Please design one half of a small pivot for a toy's leg linkage. Measure z from its outer face, which lies against one 20 x 20 mm ABS block or across two. They have sockets 7 mm square at the mouth, with 0.5° of draft, and 8.5 mm deep at (5, 5) and (-5, -5) from the axis.

The opposite plate is ABS. Its inner face is at z = 3.3. From it a ring of 11.8 mm outside and 9 mm inside diameter reaches down to z = 1.7, its tip chamfered by 0.3 mm outside, and a 5.6 mm boss to z = 2.7. A 2.8 mm pin fixed in that boss holds the pair together. Its head, 4.3 mm across, lies between z = 0.25 and 1.25 and goes in from your side.

The joint turns endlessly at up to 55 rpm. Allow 20 N across the axis, and 60 N along it when a child pulls. We need 120,000 a year.

The opposite plate is ABS, so this one is acetal, which slides well on it. It is moulded in two halves without slides.

The plate is 19.9 mm square and 2.2 mm thick, with two hollow studs on the diagonal. The ring runs in a groove of 12 mm outside diameter, with 0.2 mm of play. The groove's inner wall is 8.6 mm across and stays clear, so the ring guides on its large diameter. About 1 mm of ring bears: 20/(11.8 x 1.05) = 1.6 MPa.

Outside the groove a thrust ring, 18 mm across, rises to z = 3.25. It leaves 0.05 mm to the other plate and takes tilt on a wide base.

The pin passes a 3 mm hole in a 1.2 mm web. Its head sinks into a well 4.5 mm wide and 1.3 mm deep, which just fits between the studs' inner corners and keeps the head off the block.

The model, in FreeCAD:

```python
"""Rotary socket."""

import math
import FreeCAD as App
import Part
from FreeCAD import Vector

CELL = 10  # one socket to a cell
BLOCK = 2 * CELL
UNDER = 0.1  # bodies stay under the pitch, so that stacks don't bind
WALL = 1.5
SOCKET = CELL - 2 * WALL
TIGHT = 0.02  # interference of studs: they pull out of their blocks by hand
STUD = SOCKET + TIGHT
STUD_LENGTH = 8
STUD_HOLLOW = 4.5
STUD_CORNER = 0.6
LEAD_IN = 0.4
DRAFT = 0.5  # studs and sockets share it, and so grip along their whole length
PLAY = 0.2  # running fits, on the diameter
CORNER = WALL / 2
SLOPE = math.tan(math.radians(DRAFT))
HOLLOW_ROOT, HOLLOW_CORNER = STUD_HOLLOW - 2 * STUD_LENGTH * SLOPE, CORNER - STUD_LENGTH * SLOPE
Q = CELL / 2  # from a block's middle to a socket's
ROTARY = 5.5
ROTARY_PLATE = 2.2
ROTARY_CORNER = 3
ROTARY_EDGE = 0.6
JOURNAL_D, JOURNAL_BORE_D, JOURNAL_LENGTH = 11.8, 9, 1.6
THRUST_D = 18
PIVOT_FLOAT = 0.05  # at the thrust ring, and again under the pin's head: the plates rock half a degree
PIVOT_D = 2.8
PIVOT_HEAD_D = 4.3
PIVOT_WELL = 1.3
PIVOT_WEB = 1.2
X = Vector(1, 0, 0)
Y = Vector(0, 1, 0)
Z = Vector(0, 0, 1)


def rounded_square(size, corner, z=0):
    """A square wire with round corners, centred on the z axis"""
    half = size / 2
    c = half - corner
    middle = c + corner * math.sqrt(0.5)
    base = Vector(0, 0, z)
    edges = []
    for u, v in ((X, Y), (Y, X * -1), (X * -1, Y * -1), (Y * -1, X)):
        start, end = base + u * half - v * c, base + u * half + v * c
        edges.append(Part.LineSegment(start, end).toShape())
        edges.append(Part.Arc(end, base + (u + v) * middle, base + u * c + v * half).toShape())
    return Part.Wire(edges)


def stud():
    """The hollow square stud, standing on z = 0. Its hollow has round corners, where it stays in a socket"""
    lead_z = STUD_LENGTH - LEAD_IN * math.cos(math.radians(DRAFT))
    sections = [
        (0, 0),
        (lead_z, lead_z * SLOPE),
        (STUD_LENGTH, STUD_LENGTH * SLOPE + LEAD_IN),
    ]
    body = Part.makeLoft([rounded_square(STUD - 2 * inset, STUD_CORNER - inset, z) for z, inset in sections], True, True)
    hollow = Part.makeLoft([
        rounded_square(HOLLOW_ROOT, HOLLOW_CORNER),
        rounded_square(STUD_HOLLOW, CORNER, STUD_LENGTH),
    ], True, True)
    return body.cut(hollow)


def rotary_plate():
    """Either plate of a rotary block: its outer face on z = 0, two studs below it."""
    corners = [(s * Q, s * Q) for s in (1, -1)]
    plate = Part.Face(rounded_square(BLOCK - UNDER, ROTARY_CORNER)).extrude(Vector(0, 0, ROTARY_PLATE))
    rims = [e for e in plate.Edges if abs(e.CenterOfMass.z - ROTARY_PLATE / 2) > 0.1]
    plate = plate.makeFillet(ROTARY_EDGE, rims)
    hanging = stud().rotated(Vector(0, 0, 0), X, 180)
    return plate.multiFuse([hanging.translated(Vector(x, y, 0)) for x, y in corners])


top = ROTARY - ROTARY_PLATE - PIVOT_FLOAT
floor, web = ROTARY - ROTARY_PLATE - JOURNAL_LENGTH - PLAY, PIVOT_WELL + PIVOT_WEB
outer, inner, bore, well = (JOURNAL_D + PLAY) / 2, JOURNAL_BORE_D / 2 - PLAY, (PIVOT_D + PLAY) / 2, (PIVOT_HEAD_D + PLAY) / 2

thrust = Part.makeCylinder(THRUST_D / 2, top - ROTARY_PLATE, Vector(0, 0, ROTARY_PLATE))
part = rotary_plate().fuse(thrust).removeSplitter()

profile = [(0, 0), (well, 0), (well, PIVOT_WELL), (bore, PIVOT_WELL), (bore, web), (inner, web), (inner, floor), (outer, floor),
           (outer, top - PLAY), (outer + PLAY, top), (0, top), (0, 0)]
recess = Part.Face(Part.makePolygon([Vector(x, 0, z) for x, z in profile])).revolve(Vector(0, 0, 0), Z, 360)

result = part.cut(recess).removeSplitter()
Part.show(result)
```
